Under each rotor motor of a small drone, the arm's end and its wires lie bare. They need a light fairing. Datum: the underside of the arm's motor seat, on the motor's axis; outboard is +x, millimetres.

- The seat is a disc 29.8 across and 2 thick, above the datum.
- The arm joins from −x with a neck 19.6 wide.
- Two cheeks of the arm hang under the seat. Their lower edge rises from 13 deep at x −4 to 2 deep at x 4.3.
- Two of the motor's M2 screws, at (8.5, ±8.5), come up from below and may hold the fairing too.
- The motor's spinning bell, 31.5 across, begins 7.5 above the datum.
- Rain must be able to run out.
- It carries no load but air and knocks. 16,000 a year.

With no load to carry, this is a thin cup, moulded in PC-ABS for toughness against knocks. It is 33.2 mm across, slightly wider than the bell, and its rim ends at 7 mm, half a millimetre below the spinning part. Below, it rounds off into a shallow cone that ends at 13.5 mm.

Inside, the wall leaves about 0.1 mm round the seat, which centres it. A slot 21 mm wide, open over the full height, lets it come up past the arm's neck with up to 0.7 mm at each side.

I use the two motor screws that are offered, so the arm needs no others. A slim tower rises to the seat round each. The towers stay clear of the cheeks, which end at x 4.3. A screw head sits up inside its tower, with only 1 mm of plastic under it, so short screws do. Rain runs out through the slot, which reaches just past the middle of the bottom. Water gathers there, 11.9 mm below the datum, so the cup needs no drain hole.

The rear arms, which rise more steeply than the front ones, set the slot's length. If it ended 2 mm short of the middle, the floor there would stand about 0.2 mm into the cheeks' lower edge, and a little water would stay in the cup. So the slot reaches 2.5 mm further outboard, which clears the cheeks by more than 1.5 mm.

The part in OpenSCAD (millimetres):

```openscad
// Motor pod. Fairing round the arm's end and the motor's foot, with a tower for each of its screws.

$fn = 96;
eps = 0.01;

CLEAR = 2.2;  // M2
SKIN = 1.6;
POD_D = 33.2;
POD_TOP = 7;
POD_LOW = 13.5;
SEAT_D = 29.8;
NECK = 19.6;
MOTOR_SCREWS = [[8.5, 8.5], [8.5, -8.5], [-3, 12], [-3, -12]];
POD_SEAT = 1;  // the first two of these screws hold the pod too
DRAFT = 1;

r = POD_D / 2;
inner = SEAT_D / 2 + 0.2;
screw_at = [MOTOR_SCREWS[0], MOTOR_SCREWS[1]];
outside = [[r, POD_TOP], [r - 0.25, -9, 7], [1.5, -POD_LOW], [0, -POD_LOW]];

function xy(p) = [p[0], p[1]];
function unit(v) = v / norm(v);

// The arc of radius rad that rounds corner p between its neighbours a and b.
function corner(a, p, b, rad) =
    let (
        u = unit(a - p),
        v = unit(b - p),
        half = acos(u * v) / 2,
        centre = p + unit(u + v) * rad / sin(half),
        start = p + u * rad / tan(half) - centre,
        from = atan2(start[1], start[0]),
        sweep = -sign(cross(u, v)) * (180 - 2 * half),
        steps = ceil($fn / 4)
    )
    [for (i = [0 : steps]) centre + rad * [cos(from + sweep * i / steps), sin(from + sweep * i / steps)]];

// A polygon. A point's third number rounds that corner.
module outline(points) {
    n = len(points);
    polygon([
        for (i = [0 : n - 1])
            let (p = points[i])
            each len(p) > 2
                ? corner(xy(points[(i + n - 1) % n]), xy(p), xy(points[(i + 1) % n]), p[2])
                : [p]
    ]);
}

// Revolves (radius, height) points about the z axis.
module turned(profile) {
    rotate_extrude() outline(profile);
}

// A disc extruded upwards, narrowing as it goes.
module drafted_disc(d, h) {
    cylinder(h = h, r1 = d / 2, r2 = d / 2 - h * tan(DRAFT));
}

// A rounded plate extruded down from z = 0, narrowing as it goes.
module drafted_plate(long, wide, rad, h) {
    hull()
        for (x = [-1, 1], y = [-1, 1])
            translate([x * (long / 2 - rad), y * (wide / 2 - rad), -h - eps])
                cylinder(
                    h = h + 2 * eps,
                    r1 = rad - (h + eps) * tan(DRAFT),
                    r2 = rad + eps * tan(DRAFT)
                );
}

module towers() {
    for (p = screw_at)
        translate([p[0], p[1], -POD_LOW])
            drafted_disc(7.2, POD_LOW);
}

module cavity() {
    turned([
        [0, SKIN - POD_LOW],
        [inner - 0.25, -7.8, 5.4],
        [inner, POD_TOP],
        [inner, POD_TOP + eps],
        [0, POD_TOP + eps]
    ]);
}

difference() {
    turned([each outside, [0, POD_TOP]]);

    difference() {
        cavity();
        towers();
    }

    for (p = screw_at) {
        translate([p[0], p[1], -POD_LOW])
            drafted_disc(4.6, POD_LOW - POD_SEAT);
        translate([p[0], p[1], -POD_SEAT - eps])
            cylinder(h = POD_SEAT + 2 * eps, d = CLEAR);
    }

    // past the middle: it clears the rear arms' cheeks, and drains the floor
    translate([-19.3, 0, POD_TOP])
        drafted_plate(40, NECK + 1.4, 4, POD_TOP + POD_LOW);
}
```
